- We need 300 a year of the flange that joins a rotary coupling's standing shaft to a powder feeder.
- The feeder ends in a KF25 flange to ISO 2861, with the usual clamp and centring ring.
- Distances run from the sealing face. The shaft, of 17-4PH stainless, has a spigot of 20.97 mm from 2.5 to 8 mm, then a shoulder of 25 mm diameter.
- The joint with the shaft must be leak-tight from 0.01 mbar to 1.5 bar over atmosphere, with no narrow gap open to the vacuum.
- Someone may knock the coupling with 100 N at 205 mm from the shaft's axis. That puts 20.5 N m on the joint, as bending or as twist.
- It meets powder, argon and nitrogen at 0 to 80 °C.

ISO 2861 sets the clamped end: 40 mm across, a recess of 26.2 x 2.5 mm, a 3 mm rim and a 15 degree back. I turn it from 304, which welds well and does not rust. Sealing face, recess and bore are cut in one chucking, so the centring ring lines up with the shaft.

The bore is 21 mm, a close fit on the spigot. It opens into the recess's floor, flush with the shaft's end, so the joint can be TIG welded from inside. A weld outside, at the shoulder, would leave 5.5 mm of narrow fit open to the vacuum, where gas stays trapped. Round the bore, 2.6 mm of flat floor leaves room for the bead.

The knock loads that weld with 20.5 N m/(π x 10.5² mm²) = 59 N per mm. If it is 1 mm deep, it sees 59 MPa.

Behind the taper, a 25 mm neck runs flush into the shaft, with a 1 mm fillet at its foot.

CAD program (FreeCAD, mm):

```python
"""Flange."""

import math
import FreeCAD as App
import Part
from FreeCAD import Vector

EDGE = 0.3  # broken edges
KF25_D, KF25_RECESS = 40, 26.2
KF_RIM, KF_DEPTH, KF_TAPER = 3, 2.5, 15
SHAFT_D = 25
FLANGE_L, SPIGOT_D = 8, 21  # the welded joint


def rod(d, start, end):
    return Part.makeCylinder(d / 2, end - start, Vector(0, 0, start))


def rims(piece, *places):
    """The round edges at these (diameter, height) places."""
    circles = [e for e in piece.Edges if isinstance(e.Curve, Part.Circle)]
    return [
        e for e in circles
        if any(abs(2 * e.Curve.Radius - d) + (e.Curve.Center - Vector(0, 0, z)).Length < 0.001 for d, z in places)
    ]


def kf_hub(flange_d, tube_d):
    """A KF flange's thickness where its back meets the tube."""
    return KF_RIM + (flange_d - tube_d) / 2 * math.tan(math.radians(KF_TAPER))


hub = kf_hub(KF25_D, SHAFT_D)
back = Part.makeCone(KF25_D / 2, SHAFT_D / 2, hub - KF_RIM, Vector(0, 0, KF_RIM))
flange = rod(KF25_D, 0, KF_RIM).fuse([back, rod(SHAFT_D, hub, FLANGE_L)]).removeSplitter()
flange = flange.cut(rod(SPIGOT_D, 0, FLANGE_L))
flange = flange.cut(rod(KF25_RECESS, 0, KF_DEPTH))  # takes the KF25 centring ring
flange = flange.makeFillet(1, rims(flange, (SHAFT_D, hub)))
flange = flange.makeChamfer(EDGE, rims(flange, (KF25_D, 0), (KF25_RECESS, 0), (SPIGOT_D, FLANGE_L)))

result = flange
Part.show(result)
```
